This lever carries the end stop of a robot's turning column and is pushed aside by a dog on the turret, so that the column can make a full turn. Take the pivot axis at the lever's underside as datum. A shoulder screw, 20 mm in diameter and 20 long with a 30 × 14 head, holds the lever in a pocket of the cast base; the pocket is 42.6 mm in radius round the pivot, and its two rounded ends, 24.6 mm in radius, lie 100 mm out and 61° apart. The dog's lower edge passes 59 mm up, and its foot comes down to 140 mm. It meets a bought polyurethane sleeve (bore 34, outside 48, 24 long) over the 100 mm point. A run-in brings 100 kN sideways, and the lever must survive it unbent, amid oil and grit; 300 a year.

The lever must come through a run-in unbent, so I mill it in one from 42CrMo4, which holds about 550 MPa when tempered in a block this thick.

A 32 mm plate fills the pocket with 0.6 mm to spare at each end, so the tip lands against the base. From it rises a column of 48 mm, milled down to 35 mm for the top 24 mm, where the 34 mm sleeve is stretched on. The top is 78 mm up, so the dog overlaps 19 mm of the sleeve, centred 68.5 mm up. At the column's root 100 kN × 36.5 mm gives 336 MPa, and at the foot of the 35 mm post 100 kN × 14.5 mm gives 344 MPa.

The pivot hole is 20.5 mm. A 32 mm recess takes the screw's head and leaves 19.8 mm under it, so the lever swings freely with 0.2 mm of end play.

The model, in FreeCAD:

```python
"""Stop lever."""

import math
import FreeCAD as App
import Part
from FreeCAD import Vector

LEAD = 0.8
BUFFER_LONG = 24
MAIN_POST_D = 35
LEVER_LONG = 100
LEVER_HUB = 42
LEVER_R = 24
LEVER_THICK = 32
LEVER_HIGH = 78
PIVOT_D = 20
PIVOT_LONG = 20
PIVOT_HEAD = (30, 14)


def rod(x, d, start, end):
    return Part.makeCylinder(d / 2, end - start, Vector(x, 0, start))


def arm():
    """The hub and the two flanks that run tangent to the boss, closed by a chord inside the boss."""
    angle = math.acos((LEVER_HUB - LEVER_R) / LEVER_LONG)
    c, s = math.cos(angle), math.sin(angle)
    hub_top = Vector(LEVER_HUB * c, LEVER_HUB * s, 0)
    hub_bottom = Vector(LEVER_HUB * c, -LEVER_HUB * s, 0)
    end_top = Vector(LEVER_LONG + LEVER_R * c, LEVER_R * s, 0)
    end_bottom = Vector(LEVER_LONG + LEVER_R * c, -LEVER_R * s, 0)
    edges = [
        Part.Arc(hub_top, Vector(-LEVER_HUB, 0, 0), hub_bottom).toShape(),
        Part.LineSegment(hub_bottom, end_bottom).toShape(),
        Part.LineSegment(end_bottom, end_top).toShape(),
        Part.LineSegment(end_top, hub_top).toShape(),
    ]
    return Part.Face(Part.Wire(edges)).extrude(Vector(0, 0, LEVER_THICK))


def stop_post(x, top):
    """The post for a buffer, with a lead at its top."""
    r = MAIN_POST_D / 2
    post = rod(x, MAIN_POST_D, top - BUFFER_LONG, top - LEAD)
    lead = Part.makeCone(r, r - LEAD, LEAD, Vector(x, 0, top - LEAD))
    return post.fuse(lead)


boss = rod(LEVER_LONG, 2 * LEVER_R, 0, LEVER_HIGH - BUFFER_LONG)
lever = arm().fuse(boss).removeSplitter()
lever = lever.fuse(stop_post(LEVER_LONG, LEVER_HIGH))
lever = lever.cut(rod(0, PIVOT_D + 0.5, 0, LEVER_THICK))
lever = lever.cut(rod(0, PIVOT_HEAD[0] + 2, PIVOT_LONG - 0.2, LEVER_THICK))

result = lever
Part.show(result)
```
